A soldering robot has four toothed-belt axes. At the far end of each, this part carries the idler wheel and is shifted to tension the belt. Datum: the wheel's axis where it meets the flat seat; x points towards the motor.

- Wheel: runs on two bearings, each 5 × 13 × 4 mm with an inner ring 7.6 mm across. The lower bearing's face lies 11 mm above the seat. Below it the wheel is hollow, 13 mm across, down to 6.2 mm above the seat.
- An M5 screw from above clamps the inner rings.
- Belt: middle 14.5 mm above the seat; worst pull 410 N towards +x. It is cut to whole teeth of 3 mm.
- Seat: M4 threads at x = −22, y = ±6.
- Tensioning screw: M4 along x, 10 mm above the seat on two axes and 21 mm on the others; its support's face is at x = −43.
- Room: 14 mm to either side; a moving plate passes 26 mm above the seat.
- 1,200 a year.

The pull acts high above the seat, so the wheel needs a stiff stub and not just a long screw. A boss 11.5 mm across rises inside the wheel's hollow to 10 mm. A 7.5 mm step then ends at 11 mm and touches only the inner ring. At the foot of that step 410 N × 4.5 mm gives about 56 MPa, which 6061-T6 carries easily.

The base is 5 mm thick and clears the wheel by 1.2 mm. Its two slots give the M4 screws 3 mm of travel either way. One belt tooth shifts the wheel by 1.5 mm, so that covers two teeth of error.

A lug 8 mm thick at the rear has M4 threads at both 10 and 21 mm, so one part serves all four axes. It is 25 mm high and passes 1 mm under the moving plate. Boss, lug and base are milled from one block, mostly from above; the lug's threads are cut in a jig.

The part in build123d (millimetres):

```python
"""Idler slide. Its boss carries the belt's pull; the screw only clamps the bearings' inner rings onto it."""

import math
from build123d import *

EAST = (1, 0, 0)
UP = (0, 0, 1)
CLEARANCE = {3: 3.4, 4: 4.5, 5: 5.5, 6: 6.6, 8: 9, 10: 11}
SPACER_D = 7.5
IDLER_BOSS = (11.5, 10)
IDLER_SEAT = 11
SLIDE_T, SLIDE_W, SLIDE_BACK, SLIDE_NOSE, SLIDE_LUG, SLIDE_SCREWS = 5, 24, 37, 9, 8, ((-22, -6), (-22, 6))
JACK_W = 10
Y_JACK_W = 21
ON_BASE = (Align.CENTER, Align.CENTER, Align.MIN)


def block(x0, x1, y0, y1, z0, z1, mode=Mode.ADD):
    with Locations(((x0 + x1) / 2, (y0 + y1) / 2, (z0 + z1) / 2)):
        Box(abs(x1 - x0), abs(y1 - y0), abs(z1 - z0), mode=mode)


def boss(d, z0, z1, at=(0, 0), mode=Mode.ADD):
    with Locations((*at, (z0 + z1) / 2)):
        Cylinder(d / 2, abs(z1 - z0), mode=mode)


def holes(points, way, d, depth, point=False, mouth=0):
    """Holes from points along way; point: they end in the drill's cone; mouth: diameter of a 90 degree countersink."""
    with Locations(*[Plane(p, z_dir=way) for p in points]):
        Cylinder(d / 2, depth, align=ON_BASE, mode=Mode.SUBTRACT)
        if mouth:
            Cone(mouth / 2, d / 2, (mouth - d) / 2, align=ON_BASE, mode=Mode.SUBTRACT)
        if point:
            with Locations((0, 0, depth)):
                Cone(d / 2, 0, d / 2 / math.tan(math.radians(70)), align=ON_BASE, mode=Mode.SUBTRACT)


with BuildPart() as slide:
    with BuildSketch():
        with Locations(((SLIDE_NOSE - SLIDE_BACK) / 2, 0)):
            Rectangle(SLIDE_NOSE + SLIDE_BACK, SLIDE_W)
        with Locations(*SLIDE_SCREWS):
            SlotCenterToCenter(6, CLEARANCE[4], mode=Mode.SUBTRACT)
    extrude(amount=SLIDE_T)
    block(-SLIDE_BACK, SLIDE_LUG - SLIDE_BACK, -SLIDE_W / 2, SLIDE_W / 2, 0, Y_JACK_W + 4)
    boss(IDLER_BOSS[0], 0, IDLER_BOSS[1])
    boss(SPACER_D, 0, IDLER_SEAT)
    holes([(0, 0, 0)], UP, 5, IDLER_SEAT)
    holes([(-SLIDE_BACK, 0, w) for w in (JACK_W, Y_JACK_W)], EAST, 4, SLIDE_LUG)

result = slide.part
```
